A bench stand is carried by a knob screwed on its spindle. This is the knob's lower half, between the thread and the grip. Measure from its lower end, upward on the axis.

The spindle's 7.6 mm end reaches up to height 6 and should be guided there. A knurled brass M6 insert, 8.7 × 13 mm with a closed end and a 2 mm groove of 7.4 mm diameter, sits on that end. Below, 0.5 mm away, turns a hub 11.5 mm across with a 7.8 mm bore; the stem keeps it from lifting off.

The grip is a polypropylene cap with its lower edge at height 28. Its socket is 40.2 mm wide, steps in to 39.2 at 2 mm depth for an ultrasonic weld, and ends 3.5 mm deep.

Loads are a 75 N upward jerk and 2 N m of twist. Ethanol and bleach touch it. 5,000 a year.

The cap is polypropylene and has to be welded on, so the stem is polypropylene too, injection moulded round the brass insert.

It starts 11 mm wide, enough to cover the hub's bore, and widens by 8.5° a side. At height 6, where the insert begins, this leaves 2 mm of plastic round the brass; at the lower end it would be just over 1 mm. The 6 mm below the insert is a bore, 7.8 mm at its inner end, that guides the spindle. Plastic fills the insert's groove and takes the jerk: 75 N on 16 mm² is just under 5 MPa.

Above height 15 the stem flares to a flange 40 mm across and 3.5 mm thick. The flange enters the socket with 0.1 mm a side and meets the step with 0.4 mm a side to melt, a shear joint that suits this plastic. A funnel cored from above, 35.5 mm wide at the top, keeps the flare from becoming a thick lump that sinks.

The model, in CadQuery:

```python
"""Knob stem."""

import math
import cadquery as cq

WALL = 2.5
CORE_DRAFT = 0.5
INNER_ROUND = 0.7
BORE_D = 7.8
STEM_D, STEM_H, STEM_TAPER, STEM_FLARE_Z = 11, 28, 8.5, 15
FLANGE_D, FLANGE_T, LEDGE = 40, 3.5, 1  # seam under the cap
FUNNEL_D, FUNNEL_FLOOR_D, FUNNEL_R = 35.5, 12.5, 18  # the hollow in the knob
INSERT_Z = 6  # the insert lies where the stem is wide enough for it
INSERT_D = 8.7
INSERT_L = 13
GROOVE_D = 7.4
GROOVE_W = 2
KNURLS = 18
KNURL_D = 0.8


def tan(degrees):
    return math.tan(math.radians(degrees))


def insert_body():
    """Two knurled bands take the torque, and the groove between them the pull."""
    band = (INSERT_L - GROOVE_W) / 2
    knurled = (
        cq.Workplane("XY")
        .circle(INSERT_D / 2)
        .extrude(band)
        .polarArray(INSERT_D / 2, 0, 360, KNURLS)
        .polygon(4, KNURL_D)
        .cutThruAll()
    )
    core = cq.Workplane("XY").circle(GROOVE_D / 2).extrude(INSERT_L)
    return core.union(knurled).union(knurled.translate((0, 0, band + GROOVE_W)))


flare = (STEM_D / 2 + STEM_FLARE_Z * tan(STEM_TAPER), STEM_FLARE_Z)
floor_z, top = INSERT_Z + INSERT_L, STEM_H + FLANGE_T
stem = (
    cq.Workplane("XZ")
    .moveTo(FUNNEL_FLOOR_D / 2, floor_z)
    .lineTo(0, floor_z)
    .lineTo(0, INSERT_Z)
    .lineTo(BORE_D / 2, INSERT_Z)
    .lineTo(BORE_D / 2 + INSERT_Z * tan(CORE_DRAFT), 0)
    .lineTo(STEM_D / 2, 0)
    .lineTo(*flare)
    .tangentArcPoint((FLANGE_D / 2 - LEDGE, STEM_H), relative=False)
    .lineTo(FLANGE_D / 2, STEM_H)
    .lineTo(FLANGE_D / 2 - FLANGE_T * tan(CORE_DRAFT), top)
    .lineTo(FUNNEL_D / 2, top)
    .lineTo(FUNNEL_D / 2 - LEDGE / 2, STEM_H + WALL)
    .radiusArc((FUNNEL_FLOOR_D / 2, floor_z), -FUNNEL_R)
    .close()
    .revolve(360, (0, 0, 0), (0, 1, 0))
)
stem = (
    stem.edges("%CIRCLE")
    .filter(lambda e: abs(e.Center().z - floor_z) < 1e-3)
    .fillet(INNER_ROUND)
)

result = stem.cut(insert_body().translate((0, 0, INSERT_Z)))
```
